Clamping a welding torch's neck from above, this hinged part presses necks of 16 to 25 mm into a 90 degree vee and opens at least 55 degrees so that the torch can be lifted out by hand. From its hinge, a 4 mm pin in a lug 8 mm wide and 9 mm across, the vee's point lies at x = 17.3, y = −19, the top face beside it at y = −9.5, and an insulating wall at x = −6.7; a 6 mm bolt pivots at x = 38.3, y = −16, swings in from the far side, leans up to 15 degrees and pulls down through a 12 mm half ball with up to 400 N. It sits near the arc, and the yearly number is 400.

One seat has to suit every neck although the jaw's angle changes with each. So it is a hollow of 13.5 mm radius that runs out into a straight flank, and it presses close to the top of each neck.

The tail ends in an open 6.4 mm slot, so the bolt swings in without being taken off. A countersink with a 10 mm mouth takes the half ball, which lets the bolt stand at its own angle and be pulled without bending. Shut and empty, a small pad beside the vee rests on the lower jaw.

At the neck the bolt's 400 N acts 21 mm away. On a section 22 mm wide and 9.8 mm thick that is 8,400 / 350 = 24 MPa, so 6061-T6 is ample. A fork 8.2 mm wide straddles the hinge lug. The profile is milled from the side; fork, slot and countersink from the back.

The part in CadQuery (millimetres):

```python
"""Moving jaw, drawn shut. The hinge, from which the brief measures, lies here at x = 16.7, y = 7; z runs along its pin."""

import math
import cadquery as cq

HOLDER_T = 8
TORCH_X = 34
LINER_T = 2
LINER_X = HOLDER_T + LINER_T
JAW_W = 22
JAW_X0 = LINER_X + 2.2
JAW_X1 = 63
JAW_FACE = 2.5
JAW_BACK = 17
JAW_TAIL = 9
HINGE_R, HINGE_PIN, LUG_W = 4.5, 4, 8
HINGE_AT = (JAW_X0 + HINGE_R, 7)
JAW_SEAT_AT = (29.5, -5.5)
JAW_SEAT_R = 13.5
JAW_FLANK = 20
JAW_FLANK_L = 7
BOLT_AT = (55, -9)
BOLT_SLOT = 6.4
SOCKET_MOUTH = 10


def polar(r, angle):
    return r * math.cos(math.radians(angle)), r * math.sin(math.radians(angle))


def round_corners(sketch, radius, *corners):
    for x, y in corners:
        sketch.reset().vertices(cq.selectors.NearestToPointSelector((x, y, 0))).fillet(radius)
    sketch.reset()


def bolt_slot(start):
    """The open slot in a jaw's tail."""
    return (
        cq.Workplane("XZ", origin=(start + JAW_W, JAW_BACK, 0))
        .slot2D(2 * JAW_W, BOLT_SLOT)
        .extrude(2 * JAW_BACK)
    )


hx, hy = HINGE_AT
heel = cq.Vector(*HINGE_AT) + cq.Vector(*polar(HINGE_R, 135))
pad = TORCH_X + 11
start = cq.Vector(*JAW_SEAT_AT) + cq.Vector(*polar(JAW_SEAT_R, 90 - JAW_FLANK))
end = start + cq.Vector(*polar(JAW_FLANK_L, -JAW_FLANK))

side = cq.Sketch().polygon([
    HINGE_AT, JAW_SEAT_AT, (start.x, start.y), (end.x, end.y), (pad, -JAW_FACE), (pad + 3, -JAW_FACE),
    (pad + 6, JAW_FACE), (JAW_X1, JAW_FACE), (JAW_X1, JAW_TAIL), (pad + 2, JAW_TAIL), (TORCH_X + 4, JAW_BACK),
    (heel.x + JAW_BACK - heel.y, JAW_BACK), (heel.x, heel.y), HINGE_AT,
])
round_corners(side, 5.2, (end.x, end.y))
round_corners(side, 3.2, (pad + 6, JAW_FACE), (pad + 2, JAW_TAIL))
side = (
    side.push([HINGE_AT]).circle(HINGE_R)
    .reset()
    .push([JAW_SEAT_AT]).circle(JAW_SEAT_R, mode="s")
    .reset()
    .clean()
)
jaw = cq.Workplane("XY", origin=(0, 0, -JAW_W / 2)).placeSketch(side).extrude(JAW_W)

# the fork round the hinge lug
fork = (
    cq.Workplane("XY")
    .box(2 * HINGE_R + 13, 2 * JAW_BACK, LUG_W + 0.2)
    .edges("|Y").fillet(3.2)
    .translate((hx - 2, 0, 0))
)
jaw = jaw.cut(fork).cut(bolt_slot(pad - 1))

lead = (SOCKET_MOUTH - BOLT_SLOT) / 2
socket = cq.Solid.makeCone(
    SOCKET_MOUTH / 2, BOLT_SLOT / 2, lead,
    pnt=cq.Vector(BOLT_AT[0], JAW_TAIL, 0), dir=cq.Vector(0, -1, 0),
)
pin = cq.Workplane("XY", origin=(hx, hy, -JAW_W / 2)).circle((HINGE_PIN + 0.1) / 2).extrude(JAW_W)
jaw = jaw.cut(cq.Workplane(obj=socket)).cut(pin)

result = jaw
```
